- Compound gear next to the motor in a toy servo; 20,000 a year.
- Datum: its pin's axis, z 0 on the boss below. The pin is fixed steel, 1.5 mm thick.
- Driven by a PA6 pinion: 8 teeth, module 0.35, profile shift +0.4, 9.4 mm away, z -0.1 to 1.8.
- Drives a glass-filled PA6 wheel: 44 teeth, module 0.35, shift -0.35, on an axis also 9.4 mm away, z 2.0 to 4.3.
- Reduction from the motor: 5.75 to 1.
- Another gear runs on the same pin from z 4.7 up.
- A fixed hood round the motor's pinion leaves a radius of about 8.6 mm free about this axis.
- Speed about 1,740 rpm. Torque up to 12 mN m, when a hand forces the output.
- Greased, indoors, and should run quietly.

At 1,740 rpm, low friction on steel and quiet running matter more than strength, and acetal gives both. Precision moulding makes wheel and pinion in one piece, so they stay concentric.

The ratio sets 46 teeth on the wheel, 16.65 mm over the tips, inside the free radius. Its face is 1.5 mm wide. The 10-tooth pinion above has a positive profile shift, which thickens its teeth. Torque puts 12 / 1.75 = 6.9 N on them. Over the 2.3 mm of shared face, with a form factor of 0.3, that is about 29 MPa.

The bore is 1.6 mm, for 0.1 mm of running play, and leaves about 0.57 mm of wall under the pinion's roots. At 4.5 mm high, the gear keeps 0.1 mm to the boss and to the gear above. The gate lies in a 0.4 mm deep dimple, so its stub can't rub.

CAD program (CadQuery, mm):

```python
"""First gear. Its underside lies on z 0, which is 0.1 above the boss."""

import math
import cadquery as cq

RUNNING = 0.1  # play of the gear on its pin, from a precision tool
LEAD_IN = 0.2
MESHES = [(8, 46, 0.35, 0.4), (10, 44, 0.35, 0.35), (10, 32, 0.45, 0.3), (11, 27, 0.6, 0.25)]
PINION_ADDENDUM, WHEEL_ADDENDUM, TIP_CLEARANCE, BACKLASH, PRESSURE_ANGLE = 1.25, 0.78, 0.3, 0.2, 20  # in modules, and degrees
GEAR_PIN_D = 1.5
END_FLOAT = 0.1
GEAR_BORE = GEAR_PIN_D + RUNNING
PINS_TOP = 39
MIDDLE_PIN_L = 20
PIN_SEAT = 3.9
MIDDLE_PIN_Z = PINS_TOP - MIDDLE_PIN_L
FIRST_Z = MIDDLE_PIN_Z + PIN_SEAT + END_FLOAT
THIRD_Z = 27.6
FIRST_FACE = 1.5
GEAR_GATE_R = 3.8
GEAR_GATE_D = 2
GEAR_GATE_DEPTH = 0.4


def teeth(count, module, shift, addendum, dedendum, z):
    """Outline at z of involute spur teeth with rounded roots, the first on +x."""
    angle, pitch = math.radians(PRESSURE_ANGLE), count * module / 2
    base, tip, foot = pitch * math.cos(angle), pitch + module * addendum, pitch - module * dedendum
    involute = lambda r: math.tan(math.acos(base / r)) - math.acos(base / r)
    thickness = module * (math.pi / 2 + 2 * shift * math.tan(angle) - BACKLASH / 2)
    half = lambda r: thickness / (2 * pitch) + involute(pitch) - involute(max(r, base))
    point = lambda r, turn: (r * math.cos(turn), r * math.sin(turn))
    start, step = max(base, foot), 2 * math.pi / count
    middle = (start + tip) / 2

    outline = cq.Workplane("XY", origin=(0, 0, z)).moveTo(*point(foot, -half(foot)))
    for k in range(count):
        turn = k * step
        if foot < base:
            outline = outline.lineTo(*point(base, turn - half(base)))
        outline = (
            outline.threePointArc(point(middle, turn - half(middle)), point(tip, turn - half(tip)))
            .lineTo(*point(tip, turn + half(tip)))
            .threePointArc(point(middle, turn + half(middle)), point(start, turn + half(start)))
        )
        if foot < base:
            outline = outline.lineTo(*point(foot, turn + half(foot)))
        outline = outline.threePointArc(
            point(foot - module * TIP_CLEARANCE, turn + step / 2), point(foot, turn + step - half(foot))
        )
    return outline.close()


def pinion_teeth(mesh, z):
    count, _, module, shift = MESHES[mesh]
    return teeth(count, module, shift, PINION_ADDENDUM, WHEEL_ADDENDUM, z)


def wheel_teeth(mesh, z):
    _, count, module, shift = MESHES[mesh]
    return teeth(count, module, -shift, WHEEL_ADDENDUM, PINION_ADDENDUM, z)


def gear_bore(start, end):
    """The bore for the pin, with a chamfered mouth at both ends."""
    r = GEAR_BORE / 2
    return (
        cq.Workplane("XZ")
        .polyline([
            (0, start),
            (r + LEAD_IN, start),
            (r, start + LEAD_IN),
            (r, end - LEAD_IN),
            (r + LEAD_IN, end),
            (0, end),
        ])
        .close()
        .revolve(360, (0, 0, 0), (0, 1, 0))
    )


height = THIRD_Z - END_FLOAT - FIRST_Z
gate = cq.Workplane("XY").center(GEAR_GATE_R, 0).circle(GEAR_GATE_D / 2).extrude(GEAR_GATE_DEPTH, taper=30)

result = (
    wheel_teeth(0, 0).extrude(FIRST_FACE)
    .union(pinion_teeth(1, FIRST_FACE).extrude(height - FIRST_FACE))
    .cut(gear_bore(0, height))
    .cut(gate)
)
```
